The right eye of a robot's face glows softly round a dark pupil. Design the glowing part; 150 a year. Datum: the neck's axis, front at −y, the robot's right at −x, heights above the floor, in mm.

- Face: a painted shell, 2.5 thick, curved both ways. The eye is an almond-shaped opening about 50 wide and 60 high, from x = −17 to −66. It can be reached from behind.
- Pupil: an opaque oval, 24 × 40, centred at (−39, 1,280), facing along the skin. Its back is flat and its front domed to a 75 mm radius, so it is 4 thick in the middle and 1.2 at its top and bottom. It should stand barely proud.
- Light board: round, 42 across, with LEDs facing forward. Its front is at y = −52, and two 2.2 mm tapping screws hold it at x = −39, heights 1,267 and 1,293. The face offers it no support.
- No gap may show round the eye. Indoor use, no load but the board.

With the opening reachable from behind, the lens is pushed in from there and glued. It fills the almond with 0.2 mm of clearance and ends 0.3 mm below the skin. A flange 2.5 mm wide lies against the face's inside, so no gap shows at the edge and the lens can't come out forward.

I print it in translucent resin and leave it unpainted. The body is 4.7 mm thick, which spreads the light of separate LEDs.

The pupil sits in a flat oval pocket with 0.15 mm of play all round. The pocket is 3.4 mm below the skin, so the 4 mm pupil stands 0.6 mm proud in its middle. Towards its top and bottom the dome falls 2.7 mm and the skin only about 0.3 mm, so there the pupil lies nearly 2 mm below the skin, not proud. Before it is made, the pupil's front must be curved across its width only, at the same 75 mm; the pocket can stay. About 1.6 mm of resin remains behind it.

Two posts, 5.5 mm across, run back to y = −52 and take the board's tapping screws in 1.8 mm holes. The lens thus carries its own light, and the face needs no bosses there.

The part in CadQuery (millimetres):

```python
"""Right eye lens."""

import math
import cadquery as cq

SIDES = (1, -1)
UP = (0, 0, 1)
BACK = (0, 1, 0)
PILOT = {2.2: 1.8, 2.9: 2.4, 3.5: 2.9}  # holes for tapping screws
FAR = 1000
HEAD = ((1181, 31, -48, 42, 0, 2.1, 0, 0), (1195, 46, -63, 55, 1, 2.1, 0, 0), (1215, 64, -75, 72, 3, 2.1, 0, 0),
        (1235, 78, -81, 85, 4, 2.1, 0, 0), (1258, 88, -84, 94, 5, 2.1, 0, 0), (1282, 93, -85, 98, 5, 2.1, 0, 0),
        (1310, 94, -86, 98, 5, 2.1, 0, 0), (1334, 89, -84, 90, 4, 2.1, 0, 0), (1348, 82, -79, 83, 3, 2, 0, 0),
        (1362, 73, -71, 75, 2, 2, 0, 0), (1400, 49, -47, 51, 2, 2, 0, 0), (1418, 29, -27, 31, 2, 2, 0, 0), (1427, 11, -9, 13, 2, 2, 0, 0))
TURNS, CREASE = (0, 10, 18, 27, 39, 55, 72, 90, 112, 135, 157, 180), 23  # degrees from the front: a section's points, the facet's edge
RESIN_WALL = 2.5
BOND = 0.1
EYE_LINE = ((17, 1281), (20, 1303), (35, 1315), (54, 1305), (66, 1278), (58, 1260), (40, 1255), (23, 1261))
PUPIL_AT, PUPIL = (39, 1280), (24, 40, 4)
LIGHT_BOARD_HOLES = 26
EYE_BOARD_Y = -52


def ring(z, half, front, back, mid, n, facet, x):
    """The points of one section, from the middle of the back round by +x."""
    points = []
    for turn in (*TURNS[::-1], *(-t for t in TURNS[1:-1])):
        s, c = math.sin(math.radians(turn)), math.cos(math.radians(turn))
        r = (abs(s) ** n + abs(c) ** n) ** (-1 / n)
        y = mid - r * c * (mid - front + facet if c > 0 else back - mid) + facet * max(1 - (turn / CREASE) ** 2, 0)
        points.append(cq.Vector(x + half * r * s, y, z))
    return points


def faired(rows, step):
    """Rows at even steps, on curves that pass through the given ones and never overshoot them."""
    runs = [math.hypot(b[0] - a[0], max(abs(v - u) for u, v in zip(a[1:4], b[1:4]))) for a, b in zip(rows, rows[1:])]
    rates = [[(v - u) / h for u, v in zip(a, b)] for a, b, h in zip(rows, rows[1:], runs)]
    slopes = [rates[0], *([2 * p * q / (p + q) if p * q > 0 else 0 for p, q in zip(a, b)] for a, b in zip(rates, rates[1:])), rates[-1]]
    count, out = round(sum(runs) / step), []
    for i in range(count + 1):
        s, k = i * sum(runs) / count, 0
        while k < len(runs) - 1 and s > runs[k]:
            s, k = s - runs[k], k + 1
        t, h = s / runs[k], runs[k]
        out.append([(1 + 2 * t) * (1 - t) ** 2 * a + t * (1 - t) ** 2 * h * p + t * t * (3 - 2 * t) * b + t * t * (t - 1) * h * q
                    for a, b, p, q in zip(rows[k], rows[k + 1], slopes[k], slopes[k + 1])])
    return out


STEPS = {HEAD: 20}


def skin(rows, inset=0.0):
    """The smooth solid through rows, or what lies inset inside it; an end stays at its height where the skin is steep, and moves in too where it is nearly flat."""
    grid = [ring(*row) for row in faired(rows, STEPS[rows])]
    knots = [180 - t for t in (*TURNS[::-1], *(-t for t in TURNS[1:]))]
    wires = []
    for i, row in enumerate(grid):
        below, above = grid[max(i - 1, 0)], grid[min(i + 1, len(grid) - 1)]
        line = cq.Edge.makeSpline(row, periodic=True, parameters=knots)
        points = [p + line.tangentAt(k, mode="parameter").cross(b - a).normalized() * inset
                  for p, k, a, b in zip(row, knots, below, above)]
        if i in (0, len(grid) - 1):
            level = sum(p.z for p in points) / len(points)
            points = [cq.Vector(p.x, p.y, level) if abs(level - row[0].z) > 0.6 * abs(inset) else p + (b - a) * ((row[0].z - p.z) / (b.z - a.z))
                      for p, a, b in zip(points, below, above)]
        wires.append(cq.Wire.assembleEdges([cq.Edge.makeSpline(points, periodic=True, parameters=knots)]))
    return cq.Workplane(obj=cq.Solid.makeLoft(wires))


def rods(points, d, length):
    """Round rods towards the front from the eye board, at points (x, z)."""
    return cq.Workplane("XZ", origin=(0, EYE_BOARD_Y, 0)).pushPoints(points).circle(d / 2).extrude(length)


def eye_prism(grow):
    """The outline of an eye, grown all round, through the face."""
    line = cq.Edge.makeSpline([cq.Vector(x, z, 0) for x, z in EYE_LINE], periodic=True)
    points = [line.positionAt(i / 12) + cq.Vector(UP).cross(line.tangentAt(i / 12)) * grow for i in range(12)]
    return (
        cq.Workplane("XZ", origin=(0, -35, 0))
        .spline([(p.x, p.y) for p in points], periodic=True, makeWire=True)
        .extrude(70)
    )


def pupil_seat():
    """The plane of the pupil's seat: z along the outward normal of the face, x level."""
    head = skin(HEAD).val()
    start = (PUPIL_AT[0], -FAR, PUPIL_AT[1])
    ray = cq.Edge.makeLine(cq.Vector(start), cq.Vector(PUPIL_AT[0], 0, PUPIL_AT[1]))
    point = cq.Vector(min((v.toTuple() for v in ray.intersect(head).Vertices()), key=lambda p: p[1]))
    normal = head.facesIntersectedByLine(start, BACK)[0].normalAt(point)
    normal = normal if normal.y < 0 else normal * -1
    return cq.Plane(point + normal * (-PUPIL[2] + 0.6), cq.Vector(UP).cross(normal), normal)


def make_left_eye_lens():
    posts = [(PUPIL_AT[0], PUPIL_AT[1] + side * LIGHT_BOARD_HOLES / 2) for side in SIDES]
    # the flange lies behind the face
    rebate = eye_prism(6).cut(eye_prism(-0.2)).cut(skin(HEAD, RESIN_WALL + BOND))
    room = skin(HEAD, RESIN_WALL + 2.5).cut(rods(posts, 5.5, 50))
    pupil = cq.Workplane(pupil_seat()).ellipse(PUPIL[0] / 2 + 0.15, PUPIL[1] / 2 + 0.15).extrude(10)
    return (
        eye_prism(2.5)
        .intersect(skin(HEAD, 0.3))
        .cut(room)
        .cut(rebate)
        .cut(pupil)
        .cut(rods(posts, PILOT[2.2], 7))
    )


part = make_left_eye_lens()

result = part.mirror("YZ")
```
